Needed: the rotor that carries meat from hopper to knife in a hand-cranked grinder. Distances run forward from the rear bearing's thrust face.

- Barrel: straight ribs, 33.8 mm across their crests at 0 and 36.7 mm at 82. The hopper opens at 18, 29 mm wide.
- Rear bearing: 13.5 mm bore, back to -18; thrust face 24 mm across.
- Crank: hub starts at -25.5. Its square socket is 12.5 mm deep, 11.6 mm across flats behind a 1.5 mm lead-in and 10.5 mm at the floor, which must seat on the rotor's end. An M6 screw reaches 11.3 mm past the floor.
- Nose at 82: holds a stainless stud, 7.75 mm thick and 20 mm deep, with an 8 mm square over the first 4 mm.
- Turns clockwise seen from the crank, and packs the meat toward the nose.
- 11.4 N m, plus 80 N applied 60 mm behind the hub's front face.
- Food contact, washed; 100,000 a year.

A356-T6 is low in copper and strong enough. The solid 14 mm core is too thick for pressure die casting, so the piece is gravity die cast round the stud, which anchors it without a joint to clean. The flight's hollow flanks slope so that the die can open.

Clockwise turning calls for a left-handed flight. Its pitch falls from 29 to 16 mm, which packs the meat, and it clears the ribs by 0.8 mm. A 24 mm collar takes the thrust, and the journal is turned to 13.3 mm.

The drive square is 11.4 mm at its root and tapers with the socket, always 0.4 mm smaller, so the crank seats on the faced end and can't wedge. Taken as an 11.4 mm round with a 6 mm hole, its root is safe: 42 MPa of shear and 36 MPa of bending make 82 MPa, about half the yield stress. The thread is 16 mm deep, more than the screw needs. A chamfered tip helps the rotor into its bearing.

CAD program (FreeCAD, mm):

```python
"""Auger. Z = 0 is the thrust face and Z runs back toward the crank, so the brief's distances are -Z."""

import math

import FreeCAD as App
import Part
from FreeCAD import Vector

STUD_D, STUD_SQUARE, STUD_CORNER_D = 7.75, 8, 10.5
STUD_Z = (-15, -6, 4, 20)  # tip, both ends of the square, and root, from the auger's nose
REAR_R = 21
REAR_Y = 23.5
FRONT_R = 22.5
FRONT_Y = -60
WALL = 2.7
BACK_Y = 20
BORE_RIB_H = 1.5
CHAMBER_D = 48
JOURNAL_D, JOURNAL_L, RAMP_L = 13.3, 25.5, 1.5  # the drive's flats run out in ramps, short of the crank's hub
BUSH_FLANGE_T = 2
COLLAR_D = 24
COLLAR_T = 2.5
FUNNEL = 1.5
AUGER_L, CORE_D, FLIGHT_GAP, FLIGHT_TIP = 82, 14, 0.8, 2.5
PITCH_REAR, PITCH_FRONT, TURNS, FLIGHT_START = 29, 16, 3.375, (22.5, -3.5)  # angle and place
DRIVE_SQUARE, DRIVE_L, DRIVE_TAPER = 11.4, 12.5, 3
SCREW_D = 6
TAP_DRILL = 5
TAP_DEPTH = 16
DRILL_DEPTH = 19
THRUST_Y = BACK_Y - BUSH_FLANGE_T


def polygon_face(corners, y=0):
    """A flat face parallel to the XZ plane: corners (x, z)."""
    points = [Vector(x, y, z) for x, z in corners]
    return Part.Face(Part.makePolygon(points + points[:1]))


def turned(*corners):
    """A solid of revolution about Z from its half section: corners (r, z)."""
    return polygon_face(corners).revolve(Vector(0, 0, 0), Vector(0, 0, 1), 360)


def bore_r(y):
    """Radius of the barrel's tapered bore, between its ribs."""
    return REAR_R - WALL + (FRONT_R - REAR_R) * (REAR_Y - y) / (REAR_Y - FRONT_Y)


def make_stud():  # round tip for the plate, square for the knife, and a knurled root that is cast into the auger's nose
    tip, low, high, root = STUD_Z
    square = Part.makeBox(
        STUD_SQUARE, STUD_SQUARE, high - low, Vector(-STUD_SQUARE / 2, -STUD_SQUARE / 2, low)
    ).common(Part.makeCylinder(STUD_CORNER_D / 2, high - low, Vector(0, 0, low)))
    pin = Part.makeCylinder(STUD_D / 2, root - tip, Vector(0, 0, tip))
    pin = pin.makeFillet(1, [min(pin.Edges, key=lambda e: e.CenterOfMass.z)])
    pin = pin.makeFillet(0.5, [max(pin.Edges, key=lambda e: e.CenterOfMass.z)])
    return square.fuse(pin)


def auger_worm():  # collar, core, and a left-handed flight with hollow flanks whose pitch shortens toward the knife
    sections = []
    for turn in (k / 16 for k in range(int(TURNS * 16) + 1)):
        pitch = PITCH_REAR + (PITCH_FRONT - PITCH_REAR) * turn / TURNS
        z = FLIGHT_START[1] - turn * (PITCH_REAR + pitch) / 2
        tip, root = bore_r(THRUST_Y + z) - BORE_RIB_H - FLIGHT_GAP, CORE_D / 2 - 1
        flank = [(tip, 0), ((tip + root) / 2, 0.095 * pitch), (root, pitch / 4)]
        angle = math.radians(FLIGHT_START[0] + 360 * turn)
        c, s = math.cos(angle), math.sin(angle)
        rear, front = [
            [Vector(r * c, r * s, z + side * (FLIGHT_TIP / 2 + w)) for r, w in flank] for side in (1, -1)
        ]
        sections.append(
            Part.Wire(
                [
                    Part.Arc(*rear).toShape(),
                    Part.makeLine(rear[2], front[2]),
                    Part.Arc(front[2], front[1], front[0]).toShape(),
                    Part.makeLine(front[0], rear[0]),
                ]
            )
        )
    spare = 10  # core and flight run on past the nose, and are cut off there together
    corner = Vector(-CHAMBER_D / 2, -CHAMBER_D / 2, -AUGER_L - spare)
    chamber = Part.makeBox(CHAMBER_D, CHAMBER_D, AUGER_L + spare - 1, corner)
    flight = Part.makeLoft(sections, True, False, False, 8).common(chamber)
    neck_z = -COLLAR_T - 1.5
    core = turned(
        (0, 0),
        (COLLAR_D / 2, 0),
        (COLLAR_D / 2, -COLLAR_T),
        (CORE_D / 2, neck_z),
        (CORE_D / 2, -AUGER_L - spare),
        (0, -AUGER_L - spare),
    )
    neck = min(core.Edges, key=lambda e: e.CenterOfMass.distanceToPoint(Vector(0, 0, neck_z)))
    core = core.makeFillet(2, [neck])
    return flight.fuse(core).cut(Part.makeBox(CHAMBER_D, CHAMBER_D, spare, corner))


def drive_square():  # the drafted square of auger and crank, from the hub's face
    root = DRIVE_SQUARE / 2
    tip = root - DRIVE_L * math.tan(math.radians(DRIVE_TAPER))
    side = [(JOURNAL_D / 2 + 0.1, -RAMP_L), (root, 0), (tip, DRIVE_L)]
    slab = polygon_face(side + [(-u, v) for u, v in side[::-1]], -JOURNAL_D).extrude(Vector(0, 2 * JOURNAL_D, 0))
    slab = slab.makeFillet(2, [e for e in slab.Edges if all(abs(v.Z) < 1e-6 for v in e.Vertexes)])
    return slab.common(slab.rotated(Vector(0, 0, 0), Vector(0, 0, 1), 90))


def drive_end():  # the auger's square, with its corners rounded off and its tip chamfered
    r = JOURNAL_D / 2
    return turned(
        (0, -RAMP_L),
        (r, -RAMP_L),
        (r - 0.3, DRIVE_L - FUNNEL),
        (r - 0.3 - FUNNEL, DRIVE_L),
        (0, DRIVE_L),
    ).common(drive_square())


top = Vector(0, 0, JOURNAL_L + DRIVE_L)
down = Vector(0, 0, -1)
auger = (
    auger_worm()
    .fuse(Part.makeCylinder(JOURNAL_D / 2, JOURNAL_L - RAMP_L))
    .fuse(drive_end().translated(Vector(0, 0, JOURNAL_L)))
    .cut(Part.makeCylinder(SCREW_D / 2, TAP_DEPTH, top, down))
    .cut(Part.makeCylinder(TAP_DRILL / 2, DRILL_DEPTH, top, down))
    .cut(make_stud().translated(Vector(0, 0, -AUGER_L)))
)

result = auger
Part.show(result)
```
